Two of these hold the battery of a mobile robot down on its base plate, 180 mm apart along its length. The battery is 150 mm wide, 80 mm high and weighs 4.5 kg. For service it slides out lengthwise, with the straps left in place, so they must guide it without gripping its sides.

Measure from the plate's top and the battery's middle line. The plate has M5 threads 92 mm to each side. An equipment tray stands 89 mm above the plate. A self-adhesive foam strip, 20 mm wide, 130 mm long and 3 mm thick, goes between strap and battery and should be squeezed to 2 mm.

The robot bumps over door sills. Allow an upward pull of one battery weight, 44 N, shared by the pair. The air carries some disinfectant mist. Quantity: 2,000 a year.

A bridge over the battery with a foot on each side does the whole job, and it can be one bent strip. At 2,000 a year, laser and press brake need no special tool. I use 2 mm S235, powder-coated against the mist.

The legs stand 152 mm apart inside, so the battery has 1 mm on each side to slide. The underside of the bridge is at 82 mm: 80 mm of battery plus the foam at 2 mm. The top is then at 84 mm, 5 mm below the tray.

The strip is 26 mm wide, which backs the 20 mm foam fully. With 22 N spread over the 154 mm between the legs, the moment is 22 × 154 / 8 = 424 N mm, and the bridge sees about 24 MPa.

The feet point outward, where a screwdriver reaches them, with 5.5 mm holes at 92 mm. All bends have a 2 mm inside radius.

The model, in CadQuery:

```python
"""Battery strap. Guides the battery as it slides in, and presses it down through a foam pad."""

import cadquery as cq

SHEET, BEND_R = 2, 2
BEND_OUT = BEND_R + SHEET
BATTERY_SIZE = (210, 150, 80)
STRAP_W = 26
STRAP_SCREW_Y = 92
PAD_FITTED = 2
SIDES = (1, -1)

STRAP_H = BATTERY_SIZE[2] + PAD_FITTED

inner = BATTERY_SIZE[1] / 2
outer = inner + SHEET
end = STRAP_SCREW_Y + 9

h, half, high = SHEET / 2, BATTERY_SIZE[1] / 2 + 1 + SHEET / 2, STRAP_H + SHEET / 2
inner, outer = half - h, half + h

profile = [
    (-end, 0), (-inner, 0), (-inner, STRAP_H), (inner, STRAP_H), (inner, 0), (end, 0),
    (end, SHEET), (outer, SHEET), (outer, STRAP_H + SHEET),
    (-outer, STRAP_H + SHEET), (-outer, SHEET), (-end, SHEET),
]
inside_bends = cq.selectors.BoxSelector((-1, -half - SHEET, h), (1, half + SHEET, high))
all_bends = cq.selectors.BoxSelector((-1, -half - SHEET, -h), (1, half + SHEET, high + SHEET))

strap = (
    cq.Workplane("YZ")
    .polyline(profile)
    .close()
    .extrude(STRAP_W / 2, both=True)
    .edges("|X")
    .edges(inside_bends)
    .fillet(BEND_R)
    .edges("|X")
    .edges("<Z or >Z")
    .edges(all_bends)
    .fillet(BEND_OUT)
)

screw_holes = (
    cq.Workplane("XY")
    .pushPoints([(0, side * STRAP_SCREW_Y) for side in SIDES])
    .circle(5.5 / 2)
    .extrude(SHEET)
)

result = strap.cut(screw_holes)
```
